- A soft stop inside an air gripper: it ends the opening stroke and so sets the angle at which the fingers lie flat.
- Datum: the floor of the piston's cup, in which it rides.
- Cup: 15.2 mm across, with an undercut of 16.0 mm, 0.5 mm high, at the floor. The ring must stay in place by itself.
- Rod through the middle: at most 9.96 mm.
- Fixed stop face: flat brass ring from 10.8 to 13.9 mm diameter. It must stand 1.4 mm above the floor when air holds the piston up with 245 N.
- At 1.0 mm the fingers would hit the body.
- Peak force 344 N; about 0.01 J a stroke, 60 strokes a minute.
- −10 to 60 °C, in compressed air; 1,500 a year.

Thickness matters most here, since it sets the finger angle. The stop face covers about 60 mm², so 245 N presses with 4 MPa. Soft rubber would give too much, and I choose urethane of 95 Shore A. I make the ring 1.5 mm thick and count on 0.1 mm of squeeze to reach the 1.4 mm position. That squeeze is still to be tested, also at 344 N.

Turning from rod holds the thickness to 0.05 mm, and at 1,500 a year it saves a mould.

The ring is 15.1 mm outside, just free in the cup, and its 10.6 mm bore clears the rod by about 0.3 mm all round. At the foot a rim of 15.9 mm, 0.4 mm high, snaps into the undercut. It needs no glue, and a fitter can pick the ring out and press in a new one.

The part in CadQuery (millimetres):

```python
"""Bumper."""

import cadquery as cq

CUP_D = 15.2
BUMPER_OD, BUMPER_ID, BUMPER_T = CUP_D - 0.1, 10.6, 1.5
BARB_D, BARB_H = CUP_D + 0.7, 0.4  # the bumper's rim, which snaps into an undercut of the cup

result = (
    cq.Workplane("XY")
    .circle(BUMPER_OD / 2)
    .extrude(BUMPER_T)
    .union(cq.Workplane("XY").circle(BARB_D / 2).extrude(BARB_H))
    .cut(cq.Workplane("XY").circle(BUMPER_ID / 2).extrude(BUMPER_T))
)
```
